This is the upper link of a drone's landing leg, which swings out and closes a padded plate on a patient. At its root it is driven by a 16 mm shaft with a square, 13 mm along the leg and 12.9 through its thickness, 22.5 mm long, onto which it must go from the side, held there by a cap with two M5 screws 22.4 mm apart. Measured from the shaft's axis and the middle of the root, the knee's parallel axis lies 184 mm down and 34.5 mm outward; there the link stands in a fork 20.6 mm wide and takes two flanged bushes, 10 mm outside with flanges 1 mm thick. The fork's inner cheek carries a lever, and the flat bar from it to the frame passes about 1 mm from this link's inner edge. The link passes 30 N m, works outdoors and must be light, as it flies; 160 are needed a year.

The load bends the leg through its thickness, so the metal belongs in two skins. The leg is 11 mm thick at the root and 7 at the knee, hollow, with side walls of 2 mm, a skin of 1.5 and a 2 mm rib down the middle.

Investment casting in A356 gives this sideways sweep and the thin pockets without milling them from a block. A wax die needs the pockets open on one face, so that face has a bed 1.05 mm deep for a bonded 1 mm strip, which closes the section. A slot 13 mm wide runs through the lower half. I estimate 90 MPa, and 115 at the slot's end, to be tested. The casting must be heat-treated to T6, which yields at about 165 MPa; as cast, A356 yields at about 85 and would bend.

The root is an open jaw, milled to 13 mm with relieved corners. Each corner ends in its relief's 2.6 mm radius, as a sharp one would lie 0.5 mm beyond it, where a cutter along the shaft can't reach; the radius clears the shaft's round corners by 0.4 to 0.7 mm. Its ends stop 0.5 mm short of the square's face, so the cap squeezes the shaft. The knee's eye is 18 mm wide and reamed to 10. The corner of the inner shoulder above it lies 166 mm below the shaft's axis, which leaves a gap of 0.65 mm to the fork's lever when the leg is swung fully in; at 167 mm the two would touch. The strip's designer is asked to trim its edge at this shoulder by up to 0.6 mm, so that it doesn't stand out.

The part in FreeCAD (millimetres):

```python
"""Upper leg. y runs from the shaft's axis down to the knee, z through the thickness, and x outward; x = 0 is the craft's middle plane, 70.5 inward of the root's middle."""

import math
import FreeCAD as App
import Part
from FreeCAD import Vector

SOLE_T = 1
GLUE = 0.05
KNEE_X = 105
KNEE_R = 12
THIGH_L = 184
ROOT_T, LEG_T = 11, 7  # thickness of the leg, at the root and at the knee
HUB_X0, HUB_X1, ROOT_R, ROOT_SHIFT = 59.5, 81.5, 17.5, 1.5  # the hub's middle lies toward the knee, behind the jaws
SQUARE = 13
JAW_END = 0.5 - SQUARE / 2
CAP_SCREW_Z = 11.2
EYE_W = 18
KNEE_END = THIGH_L + 2 * KNEE_R  # past the knee, whose round ends the leg
THIGH_OUTLINE = [(HUB_X0, JAW_END), (HUB_X0, 26), (54, 38), (83, 155), (KNEE_X - EYE_W / 2, 166), (KNEE_X - EYE_W / 2, KNEE_END),
                 (KNEE_X + EYE_W / 2, KNEE_END), (KNEE_X + EYE_W / 2, 170), (123, 166), (HUB_X1 + 3, 19), (HUB_X1, 16), (HUB_X1, JAW_END)]
THIGH_SLOT, LEG_SLOT_W = [Vector(88, 98, 0), Vector(101.5, 152, 0)], 13
THIGH_WALL, THIGH_SKIN, THIGH_BOSS_D = 2, 1.5, 22  # an upper leg is cast hollow, with a rib down its middle and a boss where its slot begins
THIGH_SOLE_Y, THIGH_LANDS = (34, 165), (10, 6)  # a flush, bonded strip closes it to a box: from and to, and its lap at each end
LEG_BLEND, CAST_R = 6, 0.8
SIDES = (1, -1)


def thigh_side():
    """Side of an upper leg: along it from the root, and through it."""
    slope = math.atan2((ROOT_T - LEG_T) / 2, THIGH_L)
    along = Vector(0, math.cos(slope), -math.sin(slope))
    out = Vector(0, math.sin(slope), math.cos(slope))

    def blend(middle, r, way):
        """Start, middle and end of the arc from a round to the leg's face."""
        rise = (Vector(0, 0, ROOT_T / 2) - middle).dot(out) + LEG_BLEND
        centre = middle + out * rise + along * (way * math.sqrt((r + LEG_BLEND) ** 2 - rise ** 2))
        on_round = middle + (centre - middle) * (r / (r + LEG_BLEND))
        on_face = centre - out * LEG_BLEND
        between = centre + (on_round + on_face - centre * 2).normalize() * LEG_BLEND
        return [on_round, between, on_face]

    root = blend(Vector(0, ROOT_SHIFT, 0), ROOT_R, 1)
    knee = blend(Vector(0, THIGH_L, 0), KNEE_R, -1)
    top = root + knee[::-1]
    bottom = [Vector(0, p.y, -p.z) for p in top[::-1]]
    return Part.Face(Part.Wire([
        Part.Arc(*top[:3]).toShape(),
        Part.LineSegment(top[2], top[3]).toShape(),
        Part.Arc(*top[3:]).toShape(),
        Part.Arc(top[-1], Vector(0, THIGH_L + KNEE_R, 0), bottom[0]).toShape(),
        Part.Arc(*bottom[:3]).toShape(),
        Part.LineSegment(bottom[2], bottom[3]).toShape(),
        Part.Arc(*bottom[3:]).toShape(),
        Part.Arc(bottom[-1], Vector(0, ROOT_SHIFT - ROOT_R, 0), top[0]).toShape(),
    ]))


def slot(start, end, width):
    """Slot between the centres of its two ends."""
    along = (end - start).normalize() * (width / 2)
    side = Vector(-along.y, along.x, 0)
    return Part.Face(Part.Wire([
        Part.LineSegment(start - side, end - side).toShape(),
        Part.Arc(end - side, end + along, end + side).toShape(),
        Part.LineSegment(end + side, start + side).toShape(),
        Part.Arc(start + side, start - along, start - side).toShape(),
    ]))


def leg_outline(outline, root_r=3.2):
    """Outline of the leg, with its corners between hub and knee rounded."""
    points = [Vector(x, y, 0) for x, y in outline]
    corners = []
    for before, p, after in zip(points[-1:] + points[:-1], points, points[1:] + points[:1]):
        if 20 < p.y < 172:
            a = (before - p).normalize()
            b = (after - p).normalize()
            half = a.getAngle(b) / 2
            reach = root_r / math.tan(half)
            between = p + (a + b).normalize() * (root_r / math.sin(half) - root_r)
            corners.append((p + a * reach, between, p + b * reach))
        else:
            corners.append((p,))
    edges = []
    for corner, following in zip(corners, corners[1:] + corners[:1]):
        if len(corner) == 3:
            edges.append(Part.Arc(*corner).toShape())
        edges.append(Part.LineSegment(corner[-1], following[0]).toShape())
    return Part.Face(Part.Wire(edges))


THIGH_SCREW_X = (HUB_X0 + HUB_X1) / 2
CAP_SCREWS = [(THIGH_SCREW_X, i * CAP_SCREW_Z) for i in SIDES]
THIGH_SLOPE = math.degrees(math.atan2((ROOT_T - LEG_T) / 2, THIGH_L))
THIGH_FACES = [App.Placement(Vector(0, 0, i * ROOT_T / 2), App.Rotation(Vector(1, 0, 0), -i * THIGH_SLOPE)) for i in SIDES]  # the closed one, and the sole's


def thigh_plan(inset, start, end):
    """A length of the upper leg's outline and slot, moved in by inset."""
    plan = leg_outline(THIGH_OUTLINE[::-1]).makeOffset2D(-inset)
    plan = plan.common(Part.makePlane(2 * KNEE_X, end - start, Vector(0, start, 0)))
    return plan.cut(slot(*THIGH_SLOT, LEG_SLOT_W + 2 * inset))


def thigh_pockets():
    """One on each side of the rib."""
    near, far = THIGH_SLOT
    plan = thigh_plan(THIGH_WALL, THIGH_SOLE_Y[0] + THIGH_LANDS[0], THIGH_SOLE_Y[1] - THIGH_LANDS[1])
    rib = slot(near - (far - near) * 2, near + (far - near) * 2, THIGH_WALL)
    boss = Part.Face(Part.Wire(Part.makeCircle(THIGH_BOSS_D / 2, near)))
    boss.rotate(near, Vector(0, 0, 1), 90)  # its seam lies in the slot
    plan = plan.cut(rib).cut(boss)

    pockets = []
    for face in plan.Faces:
        # round the upright corners, then take the top as the pocket's floor
        block = face.extrude(Vector(0, 0, -ROOT_T)).removeSplitter()
        corners = [e for e in block.Edges if e.BoundBox.ZLength > 1
                   and (e.CenterOfMass.y < near.y + THIGH_BOSS_D / 2 or e.CenterOfMass.y > far.y + LEG_SLOT_W / 2)]
        block = block.makeFillet(2 * CAST_R, corners)
        floor = max(block.Faces, key=lambda f: f.CenterOfMass.z)
        floor = floor.translated(Vector(0, 0, -THIGH_SKIN)).transformed(THIGH_FACES[0].toMatrix())
        pocket = floor.extrude(Vector(0, 0, -ROOT_T))
        floor = max(pocket.Faces, key=lambda f: f.CenterOfMass.z)
        pockets.append(pocket.makeFillet(CAST_R, floor.Edges))
    return pockets


def thigh_casting():
    plan = leg_outline(THIGH_OUTLINE[::-1]).cut(slot(*THIGH_SLOT, LEG_SLOT_W))
    plan.translate(Vector(0, 0, -2 * ROOT_R))
    leg = plan.extrude(Vector(0, 0, 4 * ROOT_R))
    leg = leg.common(thigh_side().extrude(Vector(2 * KNEE_X, 0, 0)))
    bed = Part.makeBox(2 * KNEE_X, THIGH_SOLE_Y[1] - THIGH_SOLE_Y[0], 1 + SOLE_T + GLUE, Vector(0, THIGH_SOLE_Y[0], -1))
    leg = leg.cut(bed.transformed(THIGH_FACES[1].toMatrix()))  # bed of the sole
    for pocket in thigh_pockets():
        leg = leg.cut(pocket)
    return leg


def jaw_gap():
    """Jaws for the square of the leg shaft, with room for the cutter in the corners."""
    half, r = SQUARE / 2, 2.6
    c = half - 2.2  # middle of a relief
    start = c - math.sqrt(r ** 2 - 2.2 ** 2)
    tip = c + r / math.sqrt(2)
    back = half - 30
    return Part.Face(Part.Wire([
        Part.LineSegment(Vector(0, back, -half), Vector(0, start, -half)).toShape(),
        Part.Arc(Vector(0, start, -half), Vector(0, tip, -tip), Vector(0, half, -start)).toShape(),
        Part.LineSegment(Vector(0, half, -start), Vector(0, half, start)).toShape(),
        Part.Arc(Vector(0, half, start), Vector(0, tip, tip), Vector(0, start, half)).toShape(),
        Part.LineSegment(Vector(0, start, half), Vector(0, back, half)).toShape(),
        Part.LineSegment(Vector(0, back, half), Vector(0, back, -half)).toShape(),
    ]))


leg = thigh_casting()
leg = leg.cut(jaw_gap().extrude(Vector(KNEE_X, 0, 0)))
leg = leg.cut(Part.makeCylinder(10 / 2, 2 * KNEE_X, Vector(0, THIGH_L, 0), Vector(1, 0, 0)))
for x, z in CAP_SCREWS:
    leg = leg.cut(Part.makeCylinder(5 / 2, 13, Vector(x, JAW_END, z), Vector(0, 1, 0)))

result = leg.removeSplitter()
Part.show(result)
```
